- Lets the light of a small LED out under the arm of a toy quadcopter, so that the pilot sees it from below and from the side.
- Datum: inner face of the arm's floor, z = 0, at the middle of the window. The floor is 0.9 mm thick.
- Window: 14.6 x 6.8 mm, with round ends.
- A fence round it leaves 17.6 x 8.8 mm, corners of 1.5 mm radius; small ribs on its walls narrow this to 17.3 x 8.5 mm.
- Lamp board: 17.4 x 8.6 mm, lies on the lens at z = 1.1 with its LED facing down, and is held down from above.
- Dropped in from inside. Grass and knocks from outside.
- 400,000 a year.

Clear and tough against knocks means PC, moulded.

A flange of 17.2 x 8.4 mm drops into the fence with 0.05 mm of play at each rib. It can't fall through the window, and the board above keeps it down, so the lens needs no screw or glue. The flange is 1.1 mm thick because that is where the board has to lie.

The body, 14.4 x 6.6 mm with round ends, passes through the window and stands 2.5 mm proud of the arm. That lets light out sideways as well as down. Its lower edge is well rounded, so grass slides off.

Inside it is hollow, with 1.1 mm walls like the flange. The hollow makes room for the LED, and the even wall cools without sink marks. The gate sits on the flange's edge, where it doesn't show.

The model, in CadQuery:

```python
"""Lens. Its origin lies under the middle of its flange."""

import cadquery as cq

PLAY = 0.1  # on each side, between mouldings that nest
FIT = 2 * PLAY  # the flange is this much shorter and narrower than the lamp board
LENS_L, LENS_W, LENS_DEEP, LENS_WALL = 14.4, 6.6, 3.4, 1.1
LAMP_BOARD = (17.4, 8.6, 0.8)
LAMP_CORNER = 1.5
LENS_FLANGE = (LAMP_BOARD[0] - FIT, LAMP_BOARD[1] - FIT)

hollow = (
    cq.Workplane("XY", origin=(0, 0, LENS_WALL))
    .slot2D(LENS_L - 2 * LENS_WALL, LENS_W - 2 * LENS_WALL)
    .extrude(-LENS_DEEP)
    .faces("<Z")
    .edges()
    .fillet(LENS_W / 2 - LENS_WALL - 0.6)
)
flange = (
    cq.Workplane("XY")
    .rect(*LENS_FLANGE)
    .extrude(LENS_WALL)
    .edges("|Z")
    .fillet(LAMP_CORNER)
)
lens = (
    cq.Workplane("XY")
    .slot2D(LENS_L, LENS_W)
    .extrude(-LENS_DEEP)
    .faces("<Z")
    .edges()
    .fillet(LENS_W / 2 - 0.6)
    .union(flange)
    .cut(hollow)
)

result = lens
```
